This part joins the nose or tail arm of a spraying drone to its frame. We need 600 a year.

Datum H is the hinge point on the arm's axis, on the craft's centre line. The axis rises 7° outward.

- **Arm:** a 40 mm stub lies on the axis from 36 to 72 mm behind H, with an M5 thread upward at 52. The hinge ring butts square to the axis at 36. Leads need a 28 mm way on inward.
- **Decks:** inner faces 49.5 below and 5.5 above H. Holes for M4 are at ±24 across, 89 inward in both and also 44 in the lower. Pin holes of 4 mm are at ±14, 94 inward.
- **Arm stop:** M4 stud on the outer face, 43 below H.
- **Room:** 66 wide, 101 inward, 32 above H. The upper deck ends 81 inward.

Peak lift is 260 N, 450 mm outside H. Spray reaches the part.

The lift puts 260 × 0.486 = 126 N m on the mouth of the stub's seat. Over 36 mm that is a couple of at least 3.5 kN, up at one end and down at the other.

All the angles lie in the side view, so I put them into an extruded 6061-T6 section and saw it 64 mm wide. The 7° then costs no milling. Only the stub's seat and the cable way are bored, and the screw and pin holes are drilled in a jig. It is anodised against the spray.

A cell through the section opens the seat's flanks and saves weight. Metal stays above and below the stub, where the couple presses. The roof over the seat is 7.5 mm thick and the wall under it 4 mm, above a second cell. Two 6 mm ledges reach inward along the decks and take their inner screws and pins. The cable way cuts a groove into the upper one from below and leaves as little as 1.2 mm over its middle; the screws and pins stand beside the groove, in the full 6 mm.

The model, in build123d:

```python
"""End block."""

import math
from collections import namedtuple
from functools import cache
from build123d import *

ARM_Z = 573                                     # level of the side arms, and middle of the frame
END_HINGE = (432, 595)                          # y, z of the nose and tail hinges
END_RISE = 7
FRAME_H = 55
FRAME_LOW, FRAME_TOP = ARM_Z - FRAME_H / 2, ARM_Z + FRAME_H / 2
FRAME_PIN = (4, 8)                              # spring pins that locate the frame's members and take the shear off its screws
END_PIN = (14, 338)
BLOCK_FACE = -36
STUB_D = 40
STUB_FROM = -72
STUB_SCREW = -52
CABLE_WAY = 28
END_BLOCK_W, END_BLOCK_BACK, END_LEDGE_Y, END_BLOCK_TOP = 64, 352, 331.5, 28
END_SCREWS_LOW, END_SCREWS_TOP = [(24, 343), (24, 388)], [(24, 343)]
BUFFER_Z = 552
LEAD_IN = 0.5
CLOSE = {4: 4.1, 5: 5.1}


def end_frame(sy):
    return Pos(0, sy * END_HINGE[0], END_HINGE[1]) * Rot(0, 0, sy * 90) * Rot(0, -END_RISE, 0)


def spot(place, *xyz):
    return (place * Pos(*xyz)).position


def way(place, *xyz):
    return spot(place, *xyz) - place.position


def facing(at, direction):
    """A place at a point, with its z along a direction."""
    return Plane(Vector(at), z_dir=Vector(direction)).location


def both(points):
    """The points and their mirror images across x = 0."""
    return [(s * p[0], *p[1:]) for p in points for s in (1, -1)]


def corner_arc(before, at, after, radius):
    """Start, middle and end of the arc that rounds a corner."""
    a, b = (before - at).normalized(), (after - at).normalized()
    half = math.radians(a.get_angle(b)) / 2
    return at + a * (radius / math.tan(half)), at + (a + b).normalized() * (radius / math.sin(half) - radius), at + b * (radius / math.tan(half))


def outline(corners, plane=Plane.XY):
    """A face through corners (u, v), or (u, v, radius) where one is rounded."""
    points = [plane.from_local_coords(c[:2]) for c in corners]
    turns = [corner_arc(points[k - 1], points[k], points[(k + 1) % len(points)], c[2]) if len(c) > 2 else (points[k],) for k, c in enumerate(corners)]
    edges = []
    for turn, following in zip(turns, turns[1:] + turns[:1]):
        if len(turn) == 3:
            edges.append(Edge.make_three_point_arc(*turn))
        if (following[0] - turn[-1]).length > 1e-6:
            edges.append(Edge.make_line(turn[-1], following[0]))
    face = Face(Wire(edges))
    return face if face.normal_at().dot(plane.z_dir) > 0 else -face


def about_z(profile):
    """The half section of a round piece, from (radius, z)."""
    return outline(profile, Plane.XZ)


def about_x(profile):
    """The half section of a round piece, from (radius, x)."""
    return outline([(p[1], p[0], *p[2:]) for p in profile])


def ring(outer, inner, z0, z1):
    return [(inner / 2, z0), (outer / 2, z0), (outer / 2, z1), (inner / 2, z1)]


Bore = namedtuple("Bore", "at along d depth kind blind", defaults=("plain", False))
PITCH = {3: 0.5, 4: 0.7, 5: 0.8, 6: 1}
SUNK_HEAD = {4.5: 9, 5.5: 11.2}
UP, DOWN = (0, 0, 1), (0, 0, -1)


def drilled(holes):
    """What the drills, taps and countersinks take away."""
    tools = []
    for h in holes:
        r = h.d / 2
        profile = [(0, -1), (r, -1), (r, h.depth), (0, h.depth)]
        if h.kind == "sunk":
            head = SUNK_HEAD[h.d] / 2
            profile[1:2] = [(head, -1), (head, 0), (r, head - r)]
        if h.blind and h.kind == "plain":
            profile[-1] = (0, h.depth + 0.6 * r)
        elif h.blind:
            core, end = r - PITCH[h.d] / 2, h.depth + 3 * PITCH[h.d]
            profile[-1:] = [(core, h.depth), (core, end), (0, end + 0.6 * core)]
        tools.append(Solid.revolve(about_z(profile), 360, Axis.Z).moved(facing(h.at, h.along)))
    return tools


STUB_SEAT = [(0, STUB_FROM), (STUB_D / 2, STUB_FROM), (STUB_D / 2, BLOCK_FACE - LEAD_IN), (STUB_D / 2 + LEAD_IN, BLOCK_FACE), (0, BLOCK_FACE)]
TO_END = end_frame(1).inverse()


def end_xz(y, z):
    """A point of the frame's side view, in the tail block."""
    p = spot(TO_END, 0, y, z)
    return p.X, p.Z


def end_face_y(z):
    rise = math.radians(END_RISE)
    return END_HINGE[0] + BLOCK_FACE / math.cos(rise) + (END_HINGE[1] - z) * math.tan(rise)


END_BLOCK_SIDE = [(*end_xz(end_face_y(FRAME_LOW), FRAME_LOW), 1), (BLOCK_FACE, END_BLOCK_TOP - 0.5, 2), (-76, END_BLOCK_TOP - 0.5, 2),
                  end_xz(END_BLOCK_BACK, FRAME_TOP), (*end_xz(END_LEDGE_Y, FRAME_TOP), 1), (*end_xz(END_LEDGE_Y, FRAME_TOP - 6), 1),
                  (*end_xz(END_BLOCK_BACK - 2, FRAME_TOP - 6), 2), (*end_xz(END_BLOCK_BACK - 2, FRAME_LOW + 6), 2),
                  (*end_xz(END_LEDGE_Y, FRAME_LOW + 6), 1), (*end_xz(END_LEDGE_Y, FRAME_LOW), 1)]
END_BLOCK_CELLS = [[(-42, 17, 3), (-69, 17, 3), (-69, -17, 3), (-42, -17, 3)],
                   [(-42, -24, 3), (-76, -24, 3), (*end_xz(356, FRAME_LOW + 6), 3), (*end_xz(394, FRAME_LOW + 6), 3)]]
END_BLOCK_HOLES = [*(Bore(spot(TO_END, x, y, FRAME_LOW), way(TO_END, *UP), 4, 6.5, "tap") for x, y in both(END_SCREWS_LOW)),
                   *(Bore(spot(TO_END, x, y, FRAME_TOP), way(TO_END, *DOWN), 4, 6.5, "tap") for x, y in both(END_SCREWS_TOP)),
                   *(Bore(spot(TO_END, x, y, z), way(TO_END, *inward), FRAME_PIN[0], 6.5)
                     for x, y in both([END_PIN]) for z, inward in ((FRAME_LOW, UP), (FRAME_TOP, DOWN))),
                   Bore((STUB_SCREW, 0, END_BLOCK_TOP - 0.5), DOWN, CLOSE[5], 9),
                   Bore((BLOCK_FACE, 0, end_xz(end_face_y(BUFFER_Z), BUFFER_Z)[1]), (-1, 0, 0), 4, 9.5, "tap", True)]


@cache
def make_end_block():
    """Carries the nose or tail arm at its rise. The origin is H and x runs outward along the arm's axis, so the decks' faces slope by 7° here."""
    with BuildPart() as block:
        extrude(outline(END_BLOCK_SIDE, Plane.XZ), END_BLOCK_W / 2, both=True)
        extrude([outline(cell, Plane.XZ) for cell in END_BLOCK_CELLS], END_BLOCK_W / 2, both=True, mode=Mode.SUBTRACT)
        revolve(about_x(STUB_SEAT), Axis.X, mode=Mode.SUBTRACT)
        revolve(about_x(ring(CABLE_WAY, 0, -100, STUB_FROM)), Axis.X, mode=Mode.SUBTRACT)
        add(drilled(END_BLOCK_HOLES), mode=Mode.SUBTRACT)
    return block.part


result = make_end_block()
```
